This part closes the cable end of a laboratory shaker's housing and part of its top. Origin: housing end face, mid-width, deck level; x right from outside, y up.

- Housing mouth: floor y 7.5; 81 mm wide to y 15, 85 mm from y 17. Two ribs end 2.5 mm inside, with M2.5 threads at (±37.5, 46).
- Cover the top to 20 mm deep beside the latch, below y 54. The latch sweeps |x| < 31 from 13 mm deep.
- USB shell 12 x 11, centre (-25, 19.6), flush.
- Power socket at (30, 22): 13 mm collar; body 16 wide, top y 29.5, 2.8 to 17 mm deep. Limit the strain that sideways cable pulls put on its solder joints.
- Circuit board underneath: y 12.5 to 14.1, edge 3 mm deep.
- M8 switch at (-22, 35.5).
- Light lens 16 x 4.4 in the top, centred 7 mm deep.
- Wiped with alcohol and bleach; 1,000 a year.

The part needs a face, a roof and a socket support in one piece, at a volume that pays for a simple tool, so I mould it in polycarbonate.

The face is 2.5 mm thick, flush with the housing and 0.4 mm clear of its side walls. A 2.3 mm hood runs 23 mm inward. Its middle is cut back to 11.5 mm over a width of 66 mm, which leaves the latch 1.5 mm in depth and 1.8 mm at each side.

A three-sided cradle with 1.5 mm walls fits over the power socket with 0.15 mm play at the face, which the draft widens to 0.26 mm at the open end. A short ledge reaches 2 mm under the board's edge. Together they limit how far a sideways or tilting pull on the cable can strain the solder.

The USB opening is 14.5 x 14 mm, so the shell does not touch. The screw heads sit in 1.4 mm recesses with 1.1 mm of plastic beneath. Hood and cradle point the same way and have draft, so they leave the mould without slides; the light window crosses that direction and needs its own core.

The part in CadQuery (millimetres):

```python
"""Port cover. Outer face at z = 0, inside toward -z; x runs across the module and y up."""

import math

import cadquery as cq

LENGTH, WIDTH, HEIGHT, WALL, FLOOR = 152, 90, 52, 2.5, 7.5
LOW_WALL, LOW_WALL_TOP = 4.5, 15
RIB_Y = 37.5
RIB_Z = 46
COVER_T, COVER_GAP, DRAFT = 2.5, 0.4, 1
COVER_SCREWS, COVER_SEAT_D, COVER_SEAT = [(i * RIB_Y, RIB_Z) for i in (-1, 1)], 5.4, 1.4
HOOD_L, HOOD_T, HOOD_NOTCH_X, NOTCH_W = 23, 2.3, 11.5, 66
USB_Y = 25
USB_W = 12
USB_H = 11
DIN_Y = -30
DIN_Z = 22
DIN_HOLE = 17
DIN_W, DIN_TOP, CRADLE_T, CRADLE_L, CRADLE_PLAY = 16, 7.5, 1.5, 15, 0.15  # the cover holds that socket against a pull on its cable
BUTTON_Y = 22
BUTTON_Z = 35.5
LIGHT_X = -69
LIGHT_L = 16
LIGHT_W = 4.4
BOARD_T = 1.6
BOSS_H = 5
BOARD_Z = FLOOR + BOSS_H
BOARD_TOP = BOARD_Z + BOARD_T


def block(x0, x1, y0, y1, z0, z1, taper):
    """A drafted pad or pocket drawn at z0 and carried to z1."""
    inset = 2 * abs(z1 - z0) * math.tan(math.radians(taper))
    return (
        cq.Workplane("XY", origin=((x0 + x1) / 2, (y0 + y1) / 2, z0))
        .rect(x1 - x0, y1 - y0)
        .workplane(offset=z1 - z0)
        .rect(x1 - x0 - inset, y1 - y0 - inset)
        .loft(ruled=True)
    )


def mirrored(half):
    return half + [(-a, b) for a, b in reversed(half)]


def cover_outline():
    inner, low = WIDTH / 2 - WALL - COVER_GAP, WIDTH / 2 - LOW_WALL - COVER_GAP
    step = LOW_WALL_TOP + COVER_GAP / 2
    return mirrored([(low, FLOOR + COVER_GAP), (low, step), (inner, step + inner - low), (inner, HEIGHT)])


half = WIDTH / 2 - WALL - COVER_GAP
cover = (
    cq.Workplane("XY")
    .polyline(cover_outline())
    .close()
    .extrude(-COVER_T)
    .faces(">Y")
    .edges(">Z")
    .fillet(1.5)
)

hood = block(-half, half, HEIGHT - HOOD_T, HEIGHT, -COVER_T, -HOOD_L, DRAFT / 2)
notch = block(-NOTCH_W / 2, NOTCH_W / 2, HEIGHT - 5, HEIGHT + 5, -HOOD_L, -HOOD_NOTCH_X, DRAFT)
light_window = (
    cq.Workplane("XZ", origin=(0, HEIGHT, -LENGTH / 2 - LIGHT_X))
    .slot2D(LIGHT_L + 0.1, LIGHT_W + 0.1)
    .extrude(HOOD_T)
)
cover = cover.union(hood).cut(notch).cut(light_window)

# cradle over the power socket, ledge under the board
side, top, under = DIN_W / 2 + CRADLE_PLAY, DIN_Z + DIN_TOP + CRADLE_PLAY, BOARD_Z - CRADLE_PLAY
cradle = block(
    -side - CRADLE_T, side + CRADLE_T, DIN_Z + 4, top + CRADLE_T, -COVER_T, -CRADLE_L, DRAFT / 2
).cut(block(-side, side, DIN_Z, top, -COVER_T, -CRADLE_L, -DRAFT / 2))
ledge = block(-side, side, under - CRADLE_T, under, -COVER_T, -2 * COVER_T, DRAFT)
cover = cover.union(cradle.translate((-DIN_Y, 0, 0))).union(ledge.translate((-DIN_Y, 0, 0)))

usb = (
    cq.Workplane("XY", origin=(-USB_Y, BOARD_TOP + USB_H / 2, 0))
    .rect(USB_W + 2.5, USB_H + 3)
    .extrude(-COVER_T)
    .edges("|Z")
    .fillet(0.5)
)
cover = (
    cover.cut(usb)
    .copyWorkplane(cq.Workplane("XY"))
    .pushPoints([(-DIN_Y, DIN_Z)])
    .hole(DIN_HOLE, COVER_T)
    .pushPoints([(-BUTTON_Y, BUTTON_Z)])
    .hole(8.2, COVER_T)
    .pushPoints(COVER_SCREWS)
    .cboreHole(2.9, COVER_SEAT_D, COVER_SEAT, COVER_T)
)

result = cover
```
